Inside a survey drone's pod, this floor carries an 865 g battery, 66 × 88 mm and centred at y = 172, through 4 g manoeuvres (34 N), and a camera whose 34 mm lens points down through it at y = 101. It spans from a frame at y = 69 to another at y = 326, both 3 mm thick, and rests on two 3 mm bearers at x = ±27 that reach up into it at y = 128 and 262; the pod's inside is about 110 mm wide at y = 69, 92 at 235 and 48 at 326. The camera's cage is screwed down at four points, 72 mm apart across and 30 mm along, round the lens axis, two 20 mm straps hold the battery 44 mm apart, and its place must be adjustable at build to balance the aircraft; 50 a year.

A flat floor with many slots suits laser-cut plywood: 3 mm, light, stiff and easily bonded. The battery stands almost over the bearers, 33 mm from the centre against 27, so the sheet hardly bends under 34 N.

The plan follows the pod, from 92 mm wide at the rear to 36 mm at the front. Two 20 mm tabs enter the rear frame and one the front frame, and four slots take the bearers' tabs, so the parts square each other before the glue sets.

The lens has a 36 mm hole. Four 4 mm holes round it take tee nuts, because wood holds no M3 thread. Strap slots 26 mm long lie just outside the battery's sides.

For balance there are three cross slots at 8 mm steps ahead of the battery; a stop is bonded into the one that suits. Three rounded windows save weight; the largest lies under the battery, whose sides bear on the wood beside it.

The model, in build123d:

```python
"""Battery tray."""

from build123d import *

SIDES = (1, -1)  # right, left
PLY, SLOT_PLAY = 3, 0.3
POD_JOINT = 58
POD_LAP = 8
NOSE_FRAME_Y = 326
MID_FRAME_Y = POD_JOINT + POD_LAP
TAB_W = 20
TAB_X = 18
KEEL_TAB = 12
BEARER_X = 27
BEARER_TABS = (128, 262)
BATTERY_TRAY = ((MID_FRAME_Y + PLY, 46), (235, 43), (265, 40), (NOSE_FRAME_Y, 18))  # y, half width
TRAY_WINDOWS = ((172, 44, 64), (249, 42, 18), (299, 26, 26))  # y, width, length
BATTERY = (66, 88, 74)
BATTERY_Y = 172
STRAP_W = 20
STRAP_PITCH = 44
STOP_PITCH = 8
STOP_SLOTS = 3
STOP_Y = BATTERY_Y + BATTERY[1] / 2 + SLOT_PLAY
CAMERA_Y = 101
LENS_D = 34
CAGE_SCREWS = (72, 30)
TEE_NUT_D = 4


def corners(width, length):
    return [(i * width / 2, j * length / 2) for j in SIDES for i in SIDES]


def tab_slot(x, top):
    with Locations((x, top - PLY / 2)):
        Rectangle(TAB_W + SLOT_PLAY, PLY + SLOT_PLAY, mode=Mode.SUBTRACT)


def keel_slots(*places):
    with Locations(*places):
        Rectangle(PLY + SLOT_PLAY, KEEL_TAB + SLOT_PLAY, mode=Mode.SUBTRACT)


def tabs(xs, y):
    with Locations(*((x, y + PLY / 2) for x in xs)):
        Rectangle(TAB_W, PLY)


def tray_plan(rows):
    Polygon(*((w, y) for y, w in rows), *((-w, y) for y, w in rows[::-1]), align=None)


with BuildPart() as tray:
    with BuildSketch():
        tray_plan(BATTERY_TRAY)
        tabs((TAB_X, -TAB_X), MID_FRAME_Y)
        tabs((0,), NOSE_FRAME_Y)
        with Locations((0, CAMERA_Y)):
            Circle(LENS_D / 2 + 1, mode=Mode.SUBTRACT)
            with Locations(*corners(*CAGE_SCREWS)):
                Circle(TEE_NUT_D / 2, mode=Mode.SUBTRACT)
        keel_slots(*((side * BEARER_X, y) for side in SIDES for y in BEARER_TABS))
        with Locations((0, BATTERY_Y)):
            with Locations(*corners(BATTERY[0] + PLY, STRAP_PITCH)):
                SlotOverall(STRAP_W + 6, PLY, rotation=90, mode=Mode.SUBTRACT)
        for k in range(STOP_SLOTS):
            tab_slot(0, STOP_Y + PLY + k * STOP_PITCH)
        for y, width, length in TRAY_WINDOWS:
            with Locations((0, y)):
                RectangleRounded(width, length, 8, mode=Mode.SUBTRACT)
    extrude(amount=PLY)

result = tray.part
```
